- This plate sits on the stretch knit over the ball of the thumb and carries the thumb's measuring linkage. It must be held to the cloth with nothing hard against the skin.
- Datum: its underside on the thumb's swing axis; x to the thumb's tip, z outward.
- Bearing deck: rests at z 9.6, behind x −9.5. It has holes for 2 mm pegs at x −13, y ±5.4 and for an M2 screw at x −12.7, y 0. Its bearing boss, 13.4 mm across, ends at z 8.
- Magnet: on the axis, its end at z 6.4.
- Sensor board: 10 × 10 × 0.8 mm, its upper face at z 4.6, centred on the axis. Its 1.2 mm lead leaves toward −y and carries a collar 2 mm across and 2.5 mm long, which must take any pull.
- Load: 800 N mm of sideways tilt from a snag.
- Indoors, sweat; 300 a year.

At 300 a year, with pockets from above and below, this is a part for nylon powder printing in PA12.

- **Hold on the cloth:** three bars, 2 mm thick, lie half sunk across windows in the underside. Thread is sewn round them. Each window is 6 mm long and 2.4 mm deep, so a curved needle passes on both sides of the bar and over it.
- **Footprint:** 44.5 × 19 mm. The tail runs back to x −35 and is 4 mm thick, which spreads the tilt over soft cloth.
- **Sensor:** the board lies in a 10.3 mm square pocket. Between pocket and needle window 1.4 mm of floor remains. A 1 mm wall rises round it to z 7.8, just under the boss.
- **Lead:** a 1.3 mm notch passes the lead but stops the collar.
- **Deck seat:** a full-width post, 7 mm long, carries two pegs and a hole for a heat-set M2 insert.

The model, in CadQuery:

```python
"""Thumb plate. A wall rises round the encoder to the deck. The lead passes a notch in it, and the deck shuts the collar in behind"""

import cadquery as cq

INSERT_D = 3
INSERT_HOLE = 4.2
LEAD_IN = 0.3
EDGE_R = 0.4
PRINTED_PLAY = 0.3
GLUE = 0.05
ENCODER_T = 0.8
ENCODER_R = 1.5
POCKET = 10.3
SPIGOT = 11.8
LEAD_NOTCH = 1.3
COLLAR_D = 2
COLLAR_X = -(SPIGOT + PRINTED_PLAY) / 2  # its outer end, from an encoder's axis
FLOAT = 0.2  # between the top of the encoder's wall and the deck's boss
PLATE_T = 5
PLATE_FLOOR = 0.8
PEG_D = 2
PEG_H = 1.2
THUMB_W = 19
THUMB_T = 4
THUMB_END = -35
THUMB_R = 3
THUMB_FLOOR = 6
THUMB_DECK = 8
THUMB_SLOT = 9.6
POCKET_WALL, COLLAR_WALL = 1, 1.5  # round the thumb's swing encoder, and behind its lead's collar
THUMB_POST, THUMB_SCREW, THUMB_PEGS = (-16.5, -9.5), (-12.7, 0), ((-13, 5.4), (-13, -5.4))
THUMB_BARS, BAR_D, BAR_L, NEEDLE_W, NEEDLE_DEPTH = (-2, -15, -28), 2, 13, 6, 2.4  # the thumb plate is sewn on round three bars in its underside


def turned(*profile):
    """A solid of revolution about z, through the points (r, z)."""
    return cq.Workplane("XZ").polyline(profile).close().revolve(360, (0, 0, 0), (0, 1, 0))


def bore(d, depth):
    """The room of a hole down from z = 0, with its lead-in."""
    return turned((0, 0), (d / 2 + LEAD_IN, 0), (d / 2, -LEAD_IN), (d / 2, -depth), (0, -depth))


def rounded_block(x, y, z, r):
    """A box standing on z = 0, with its upright edges rounded."""
    return cq.Workplane("XY").box(x, y, z, centered=(True, True, False)).edges("|Z").fillet(r)


def notch(width, z, length):
    """A round-bottomed notch about the height z, open upward, from the xz plane toward -y."""
    return (
        cq.Workplane("XZ")
        .moveTo(-width / 2, z + 2 * COLLAR_D)
        .lineTo(-width / 2, z)
        .threePointArc((0, z - width / 2), (width / 2, z))
        .lineTo(width / 2, z + 2 * COLLAR_D)
        .close()
        .extrude(length)
    )


SWING_LEAD_Z = PLATE_FLOOR + ENCODER_T + COLLAR_D / 2 - PLATE_T


def encoder_pocket(top, lead_end):
    """The swing encoder lies under the magnet; its lead leaves toward the plate's -y, through a notch that holds the collar back."""
    depth = PLATE_T - PLATE_FLOOR
    room = rounded_block(POCKET, POCKET, depth, ENCODER_R).translate((0, 0, top - depth))
    for width, end in ((COLLAR_D + 2 * GLUE, COLLAR_X), (LEAD_NOTCH, lead_end)):
        room = room.union(notch(width, top + SWING_LEAD_Z, -end))
    return room


def thumb_plan(rear):
    return (
        cq.Workplane("XY")
        .moveTo(0, THUMB_W / 2)
        .threePointArc((THUMB_W / 2, 0), (0, -THUMB_W / 2))
        .lineTo(rear, -THUMB_W / 2)
        .lineTo(rear, THUMB_W / 2)
        .close()
    )


plate = (
    thumb_plan(THUMB_END)
    .extrude(THUMB_T)
    .edges("|Z and <X")
    .fillet(THUMB_R)
    .faces(">Z")
    .edges()
    .fillet(2 * EDGE_R)
)
plate = plate.union(thumb_plan(THUMB_POST[0]).extrude(THUMB_FLOOR))

# the walls round the encoder and its lead's collar
wall_h = THUMB_DECK - FLOAT
collar_l = COLLAR_WALL - COLLAR_X
plate = plate.union(
    rounded_block(POCKET + 2 * POCKET_WALL, POCKET + 2 * POCKET_WALL, wall_h, ENCODER_R + POCKET_WALL)
).union(
    rounded_block(COLLAR_D + 2 * COLLAR_WALL, collar_l, wall_h, EDGE_R).translate((0, -collar_l / 2, 0))
)

# the post, with its pegs
plate = plate.union(
    cq.Workplane("XY", origin=(sum(THUMB_POST) / 2, 0, 0))
    .box(THUMB_POST[1] - THUMB_POST[0], THUMB_W, THUMB_SLOT, centered=(True, True, False))
)
peg = turned((0, -0.5), (PEG_D / 2, -0.5), (PEG_D / 2, PEG_H - LEAD_IN), (PEG_D / 2 - LEAD_IN, PEG_H), (0, PEG_H))
for x, y in THUMB_PEGS:
    plate = plate.union(peg.translate((x, y, THUMB_SLOT)))

plate = plate.cut(encoder_pocket(THUMB_DECK, -THUMB_W))
plate = plate.cut(bore(INSERT_D, INSERT_HOLE + 0.5).translate((*THUMB_SCREW, THUMB_SLOT)))

# room for the needle, and the bars across it
for x in THUMB_BARS:
    plate = plate.cut(rounded_block(NEEDLE_W, BAR_L, NEEDLE_DEPTH, 1).translate((x, 0, 0)))
for x in THUMB_BARS:
    plate = plate.union(
        cq.Workplane("XZ").center(x, 0).circle(BAR_D / 2).extrude(BAR_L / 2 + 1, both=True)
    )

result = plate
```
